- Purpose: a cross member at mid height in the front of a palletizer's frame. It holds up one end of a rail on which a roller conveyor stands.
- It spans between two 140 mm square posts, 2,720 mm apart face to face.
- The conveyor's rail, 80 mm square, butts against its rear side, centred 700 mm from the left post. Both tops lie at 1,530 mm above the floor.
- Load at that point: taken as 2 kN, with the conveyor full of bags.
- Sag there: no more than 3 mm, so that the rollers stay level.
- Dusty shed; twenty a year.

Sag decides the section, not strength. The 2 kN at 700 from one end bends the rail with 2,000 x 700 x 2,020 / 2,720 = 1.04 kN m.

In S235 tube 80 x 80 x 4, with about 28,000 mm³, that is 37 MPa, and the rail gives about 2.1 mm at the load. A 60 x 60 x 4 tube has less than half the stiffness and would sag about 5.

The 80 mm height also matches the rail that butts against it, so the weld can run round its whole end and the tops line up.

The piece is sawn square to 2,720 and welded between the posts, which close its ends. It needs no holes.

CAD program (OpenSCAD, mm):

```openscad
// Front middle rail.

$fn = 96;

RAIL_TUBE = [80, 80, 4];  // width, height, wall
CORNER = 140;
HALF_WIDTH = 1500;
INNER_X = HALF_WIDTH - CORNER;
eps = 0.1;

module rounded_rectangle(width, height, r) {
    offset(r = r)
        square([width - 2 * r, height - 2 * r], center = true);
}

// A length of hollow section along +x.
module cut_tube(section, length) {
    width = section[0];
    height = section[1];
    wall = section[2];
    rotate([90, 0, 90])
        difference() {
            linear_extrude(height = length)
                rounded_rectangle(width, height, 2 * wall);
            translate([0, 0, -eps])
                linear_extrude(height = length + 2 * eps)
                    rounded_rectangle(width - 2 * wall, height - 2 * wall, wall);
        }
}

cut_tube(RAIL_TUBE, 2 * INNER_X);
```
